- Job: closes the top of a desktop robot's controller and frames its screen and keys. Pupils see and press it daily.
- Datum: centre of the case, z up from its underside.
- Case below: rim at z = 44 mm, 110 x 72 mm outside, corners 4 mm, wall 1.8 mm.
- Circuit board: top at z = 41; the lid must hold it down.
- Four 2.2 mm tapping screws rise through the board at (±35, ±31); tips at z = 46.9.
- Clear pane at (11, 0): 46 x 38 mm, on a 50 x 42 x 1 mm flange whose top is at z = 49.2.
- Six keys on a soft mat, top of web at z = 49.2, key tops at 53: (-32, 0) 9 x 8; (-22, 0) and (-42, 0) 7 x 12; (-32, ±11) 12 x 9; (-20, 18) 6 x 8. The mat has 2 mm locating holes at (-32, 20) and (-42, -9.5).
- Power slider, 2 mm square, through the +y wall at x = -9, z = 43.2; travel 2 mm.
- 20,000 a year.

The lid is a visible shell with many openings and fittings, so I mould it in ABS with a polished outside. The crown rises to z = 51 mm and its roof is 1.8 mm thick, which puts its underside at 49.2 mm, level with the pane's flange and the mat.

Four bosses reach down to the board's top at 41 mm. The screws thread 5.9 mm into their 1.7 mm pilot holes and clamp the board at the same time, so it needs no screws of its own. Six tongues dip 2 mm into the case and line up the two rims.

The key openings leave at least 0.25 mm all round. A pad raised 0.8 mm surrounds them, and the keys still stand 1.2 mm proud of it. Two 2.1 mm pins hold the soft mat by its 2 mm holes. The slider's top stands 0.2 mm above the rim, so the lid's edge gets a shallow notch. The openings widen outward, so all of them draw along z without side cores.

CAD program (FreeCAD, mm):

```python
"""Controller lid."""

import math
import FreeCAD as App
import Part
from FreeCAD import Vector

DRAFT = 0.6
SCREW_PILOT = 1.7
CASE, CASE_SEAM, CASE_HEIGHT, CASE_WALL = (110, 72), 44, 51, 1.8
CASE_SCREWS = [(x, y) for x in (-35, 35) for y in (-31, 31)]
MAIN_BOARD_Z = 39.4
BOARD = 1.6
SCREEN, SCREEN_X = (46, 38), 11
KEYS_X = -32
KEYS = [(0, 0, 9, 8), (10, 0, 7, 12), (-10, 0, 7, 12), (0, 11, 12, 9), (0, -11, 12, 9), (12, 18, 6, 8)]  # x, y, long, wide
MAT_PINS = [(KEYS_X, 20), (KEYS_X - 10, -9.5)]
SWITCH_X = -9
KEYPAD, KEYPAD_RISE, LID_GROOVE_X = (32, 54), 0.8, 39


def lean(height):
    """How far a drafted wall moves over that height."""
    return height * math.tan(math.radians(DRAFT))


def post(at, diameter, root, tip):
    """A drafted round post or core pin at (x, y), which has that diameter at its tip."""
    return Part.makeCone(diameter / 2 + lean(abs(tip - root)), diameter / 2, abs(tip - root),
                         Vector(at[0], at[1], root), Vector(0, 0, tip - root))


def rectangle(wide, high, radius, z):
    """A rectangular wire around the z axis, with rounded corners if it has a radius."""
    corners = [(1, 1), (-1, 1), (-1, -1), (1, -1)]
    if not radius:
        points = [Vector(x * wide / 2, y * high / 2, z) for x, y in corners]
        return Part.makePolygon(points + points[:1])
    arcs = []
    for i, (x, y) in enumerate(corners):
        centre = Vector(x * (wide / 2 - radius), y * (high / 2 - radius), z)
        arcs.append(Part.makeCircle(radius, centre, Vector(0, 0, 1), 90 * i, 90 * i + 90))
    edges = []
    for i, arc in enumerate(arcs):
        edges += [Part.makeLine(arcs[i - 1].Vertexes[-1].Point, arc.Vertexes[0].Point), arc]
    return Part.Wire(edges)


def prism(at, wide, high, radius, amount, taper):
    """A drafted rectangle, sharp or rounded, that stands on a point."""
    sections = []
    for height in (0, amount):
        less = abs(height) * math.tan(math.radians(taper))
        sections.append(rectangle(wide - 2 * less, high - 2 * less, radius - less if radius else 0, height))
    return Part.makeLoft(sections, True, True).translated(Vector(*at))


BOARD_TOP = MAIN_BOARD_Z + BOARD
SWITCH, SLIDER = (8.6, 4.4, 4.4), (2, 4, 2)  # the slider moves 2 mm, and stands 1.5 mm out of the case


def switch_window():
    """A notch in both the base and the lid."""
    window = prism((0, 0, 0), SLIDER[0] + 3, SLIDER[2] + 0.8, 0, 4, -2)
    at = Vector(SWITCH_X, CASE[1] / 2 - CASE_WALL - 1.2, BOARD_TOP + SWITCH[2] / 2)
    return window.transformed(App.Placement(at, App.Rotation(Vector(1, 0, 0), -90)).toMatrix())


def lid_body(inset):
    """The lid's sloping crown, or the room under it."""
    return Part.makeLoft([
        rectangle(CASE[0] - 2.4 * inset, CASE[1] - 2.4 * inset, 4 - inset, CASE_SEAM),
        rectangle(CASE[0] - 2.4 * inset - 0.2, CASE[1] - 2.4 * inset - 0.2, 4 - inset, CASE_SEAM + 2),
        rectangle(CASE[0] - 6 - inset, CASE[1] - 10 - inset, 4 - inset, CASE_HEIGHT - inset),
    ], True, True)


def lid_reach():
    """Where the lid's bosses may stand: in its skin, and below the seam."""
    below = prism((0, 0, CASE_SEAM), CASE[0], CASE[1], 4, BOARD_TOP - CASE_SEAM, DRAFT)
    return lid_body(CASE_WALL / 3).fuse(below)


LID_UNDER = CASE_HEIGHT - CASE_WALL


def key_shapes(play):
    """The keys' openings through the lid."""
    return [prism((KEYS_X + x, y, LID_UNDER), long + play, wide + play, 2, CASE_WALL + KEYPAD_RISE, -2)
            for x, y, long, wide in KEYS]


def make_controller_lid():
    inner_x, inner_y = (size / 2 - CASE_WALL - 0.1 for size in CASE)
    lid = lid_body(0)
    lid = lid.fuse(prism((KEYS_X, 0, CASE_HEIGHT), *KEYPAD, 3, KEYPAD_RISE, 30))
    lid = lid.cut(prism((LID_GROOVE_X, 0, CASE_HEIGHT), 1.2, CASE[1], 0, -0.4, 10))
    lid = lid.cut(lid_body(CASE_WALL))
    bosses = [post(at, 4.6, CASE_HEIGHT, BOARD_TOP) for at in CASE_SCREWS]
    for side in (-1, 1):  # six tongues set it in the base
        bosses.append(prism((side * (inner_x - 0.7), 0, CASE_SEAM - 2), 1.3, 8, 0, 7, -1))
        bosses += [prism((x, side * (inner_y - 0.7), CASE_SEAM - 2), 6, 1.3, 0, 7, -1) for x in (-44, 44)]
    reach = lid_reach()
    lid = lid.fuse([boss.common(reach) for boss in bosses])
    lid = lid.cut([post(at, SCREW_PILOT, BOARD_TOP, LID_UNDER - 1.8) for at in CASE_SCREWS])
    lid = lid.fuse([post(at, 2.1, LID_UNDER + 0.3, LID_UNDER - 2) for at in MAT_PINS])
    screen = prism((SCREEN_X, 0, LID_UNDER), SCREEN[0] + 0.2, SCREEN[1] + 0.2, 1.5, CASE_WALL + KEYPAD_RISE, -2)
    lid = lid.cut([screen] + key_shapes(0.5))
    lid = lid.cut(switch_window())
    return lid.removeSplitter()


result = make_controller_lid()
Part.show(result)
```
